The head carries a 0.2 mm microfibre thread across the end face of a fibre ferrule and turns half a turn while it presses. x is from the capped pen's front, rearward.

- It enters the 2.5 mm split sleeve of SC, FC and ST adapters; its tip is at x = 7.
- The thread must sweep at least the inner 0.25 mm of the end face. It arrives and leaves along opposite sides, with its legs 1 mm apart, and must not be cut or slip off.
- Nozzle: bore 2.63 mm at x = 14.5 to 18, then 3.6 mm.
- Buffer spring: 2.5 mm inside, 3.4 outside, bears forward at x = 19.7 with 6.2 N at rest and 7.9 at most.
- Shaft: socket 2.4 x 1.2 mm from x = 38.7 to 45.9, a 1.2 mm gap to 47.4, then a space 2.4 mm high to 56. The head slides back 3.2 mm and is held against the spring.

It must not charge the fibre with static. 200,000 a year.

The sleeve leaves little choice: the front is 2.43 mm, with 0.07 mm of clearance. Two closed pinholes, 0.45 mm wide, keep the thread on the tip. Between them it crosses edges rounded to 0.2 mm and a flat 0.6 mm long, so half a turn sweeps more than twice the zone required.

The piece is precision-moulded in an antistatic acetal. A single insert forms the tip, and flats 2.3 mm apart behind it keep the mould's seam and gate away from the sleeve.

A 3.3 mm collar seats the spring. The stem is 2.2 x 1 mm: flat, so that the shaft can turn it, and slim enough for the spring to pass over. A 1 x 1 mm neck ends in an arrowhead that snaps behind the shaft's gap, with 0.5 mm of hold on each side. At rest the neck carries 6.2 N on 1 mm², or 6 MPa, which is low for acetal.

The part in CadQuery (millimetres):

```python
"""Head."""

import cadquery as cq

TIP_X, TIP_D = 7, 2.43
FACE_D, FACE_W, FACE_ROUND, PINHOLE_D, PINHOLE_X = 1.4, 1, 0.2, 0.45, (7.7, 9)  # the strand crosses the pressing face between two pinholes
HEAD_COLLAR_X, HEAD_COLLAR_D, HEAD_FLATS, STEM_H = (18.5, 19.7), 3.3, 2.3, 2.2
NECK_X, NECK_H, ARROWHEAD_L = (42.7, 47.4), 1, 2


def across(x):
    """The plane across the pen at x, drawn in y and z; it faces the rear."""
    return cq.Workplane("YZ", origin=(x, 0, 0))


tip, collar, top = TIP_D / 2, HEAD_COLLAR_D / 2, STEM_H / 2
front, seat = HEAD_COLLAR_X
head = (
    cq.Workplane("XY")
    .polyline([(TIP_X, 0), (TIP_X, FACE_D / 2), (PINHOLE_X[0], tip), (front, tip), (front, collar), (seat, collar), (seat, 0)])
    .close()
    .revolve(360, (0, 0, 0), (1, 0, 0))
)
for way in (1, -1):  # flats keep the mould's seam and gate off the sleeve and the nozzle
    head = head.cut(
        cq.Workplane("XY")
        .box(seat - PINHOLE_X[1], 2 * collar, collar - HEAD_FLATS / 2)
        .translate(((PINHOLE_X[1] + seat) / 2, 0, way * (collar + HEAD_FLATS / 2) / 2))
    )

# flat stem that the shaft turns, and the arrowhead that snaps into its fork
upper = [
    (seat, top),
    (NECK_X[0], top),
    (NECK_X[0], NECK_H / 2),
    (NECK_X[1], NECK_H / 2),
    (NECK_X[1], top),
    (NECK_X[1] + 0.5, top),
    (NECK_X[1] + ARROWHEAD_L, 0.4),
]
lower = [(x, -z) for x, z in reversed(upper)]
stem = cq.Workplane("XZ").polyline(upper + lower).close().extrude(FACE_W / 2, both=True)

# The strand's way: on each side a slit, a closed pinhole and a rounded notch in the pressing face
ahead = TIP_X + FACE_ROUND - 0.01
pinhole_y = (FACE_W + PINHOLE_D) / 2
head = head.cut(
    across(ahead)
    .polarArray(pinhole_y, 0, 360, 2)
    .circle(PINHOLE_D / 2)
    .extrude(seat - ahead)
)
for start, end in ((PINHOLE_X[1], seat), (ahead, PINHOLE_X[0])):
    # each slit opens outward from the middle of its pinhole
    head = head.cut(
        across(start)
        .polarArray(pinhole_y + collar / 2, 0, 360, 2)
        .rect(collar, PINHOLE_D)
        .extrude(end - start)
    )
for way in (-1, 1):
    pivot = way * (FACE_W / 2 - FACE_ROUND)
    head = head.cut(
        across(ahead)
        .pushPoints([(way * (FACE_W / 2 + collar / 2), 0)])
        .slot2D(collar, PINHOLE_D)
        .revolve(90, (pivot, 0, 0), (pivot, way, 0))
    )

result = head.union(stem, clean=False)
```
